A dental drill must be electrically separate from the robot arm that carries it, with at least 4 mm of creepage between metal of the two sides. This part joins them and carries 5 kg.

On the arm's side is a flange, 63 mm across, with a 31.5 mm recess 6 mm deep. On a 50 mm circle it has four M6 threads at 45, 135, 225 and 315 degrees and a 6 mm pin hole at 0. On the tool's side is an aluminium body, 63 mm across, with a 31.5 mm bore. On the same circle it has M5 threads at 90, 180 and 270 degrees, a 3 mm pin hole at 22.5, and open 10.5 mm ways in line with the M6 threads. Saline cools the drill and can run into these ways, so silicone plugs shut them after fitting. Cap heads are 10 x 6 mm for M6 and 8.5 x 5 mm for M5. The tool's tip is calibrated after fitting. 200 a year.

No screw or pin may touch both sides, so each side gets its own set. Phenolic laminate insulates, is stiff and machines well. The plate is turned from rod and counterbored from both faces.

The screw heads set the thickness of 14 mm. The M6 heads sit on 3.5 mm of plate and end at 9.5 mm, 4.5 mm short of the tool. The M5 heads hang from a seat 5 mm thick and end 4 mm short of the arm's flange. That is the bare limit: a usual tolerance of 0.2 mm either way on the counterbore's depth could leave 3.8 mm. So could the same tolerance on the plate's thickness, as the head rests on a steel sleeve that ends flush with the tool's side. The M5 sleeves are therefore glued in 5.5 mm long, and each is then faced together with the laminate round it, 9 mm deep from the arm's side, +0.2/0. The 10.5 mm counterbores for the M6 line up with the ways through the tool, so that set is driven last. A silicone plug then fills each way down to the screw's head, as saline standing there would bridge the 4.5 mm. Sleeves and plugs are pieces of their own: the model below is the bare plate, with the seat drawn at 9 mm and its +0.2/0 noted beside it.

Laminate creeps under a screw's preload. The screw holes are therefore 8.1 and 7.1 mm wide, for steel sleeves as long as the seats are thick. The pin holes are blind, and 3 mm of laminate remains beside the thinner. A pilot on each face, 31.46 mm across and 3 mm high, centres flange and tool. The middle is open, 20 mm across.

CAD program (CadQuery, mm):

```python
"""Adapter plate. No metal runs through it: it parts the drill, a type BF applied part, from the arm by 4 mm of creepage or more (IEC 60601-1)."""

import math
import cadquery as cq

LEAD = 0.5  # lead-in chamfer of bores and spigots
FIT = 0.04  # play of a spigot, off its diameter
BOND = 0.1  # glue line, on the diameter
FLANGE = 63
FLANGE_CIRCLE = 50
FLANGE_RECESS = 31.5
FLANGE_PIN = 6
ADAPTER, ADAPTER_PILOT = 14, 3  # it insulates the tool from the arm
TOOL_SEAT = 3.5
SCREW_WAY = 10.5
BODY_SEAT = 9  # +0.2/0 from the arm's side, faced with the 5.5 mm sleeves glued in: the M5 heads then end 4 mm or more from the arm's flange
BODY_SINK = 9
TOOL_SLEEVE, BODY_SLEEVE = (8, 6.3), (7, 5.3)  # steel sleeves take the screws' preload off the laminate: outside, bore
ADAPTER_PIN, BODY_PIN, BODY_PIN_ANGLE = (FLANGE_PIN, 10), (3, 8), 22.5  # each dowel ends blind in the adapter
TOOL_ROOM = 31.5


def reamed(d, depth):
    """What a drill and its reamer take away for a blind dowel hole, down from the origin."""
    core, end = (d - 0.2) / 2, depth + 0.5
    return (
        cq.Workplane("XZ")
        .polyline([
            (0, 0), (d / 2, 0), (d / 2, -depth), (core, -depth), (core, -end),
            (0, -end - core * math.tan(math.radians(31))),
        ])
        .close()
        .revolve(360, (0, 0), (0, 1))
    )


top = cq.Workplane("XY", origin=(0, 0, ADAPTER))
bottom = cq.Workplane(cq.Plane(origin=(0, 0, 0), xDir=(1, 0, 0), normal=(0, 0, -1)))

# flange with a spigot on each side, bored through
part = (
    cq.Workplane("XY")
    .circle(FLANGE / 2).extrude(ADAPTER)
    .faces("|Z").edges().chamfer(LEAD)
    .copyWorkplane(bottom).circle((FLANGE_RECESS - FIT) / 2).extrude(ADAPTER_PILOT)
    .copyWorkplane(top).circle((TOOL_ROOM - FIT) / 2).extrude(ADAPTER_PILOT)
    .faces(">Z").workplane().hole(20)
    .faces("<Z or >Z").edges().chamfer(LEAD)
)

# sleeve bores and screw ways
part = (
    part
    .copyWorkplane(top)
    .polarArray(FLANGE_CIRCLE / 2, 45, 360, 4)
    .cboreHole(TOOL_SLEEVE[0] + BOND, SCREW_WAY, ADAPTER - TOOL_SEAT)
    .copyWorkplane(bottom)
    .polarArray(FLANGE_CIRCLE / 2, 90, 180, 3)
    .cboreHole(BODY_SLEEVE[0] + BOND, BODY_SINK, BODY_SEAT)
)

# dowel holes
flange_pin = (
    reamed(FLANGE_PIN, ADAPTER_PIN[1] / 2)
    .rotate((0, 0, 0), (1, 0, 0), 180)
    .translate((FLANGE_CIRCLE / 2, 0, 0))
)
body_pin = (
    reamed(BODY_PIN[0], BODY_PIN[1] / 2)
    .translate((FLANGE_CIRCLE / 2, 0, ADAPTER))
    .rotate((0, 0, 0), (0, 0, 1), BODY_PIN_ANGLE)
)

result = part.cut(flange_pin).cut(body_pin)
```
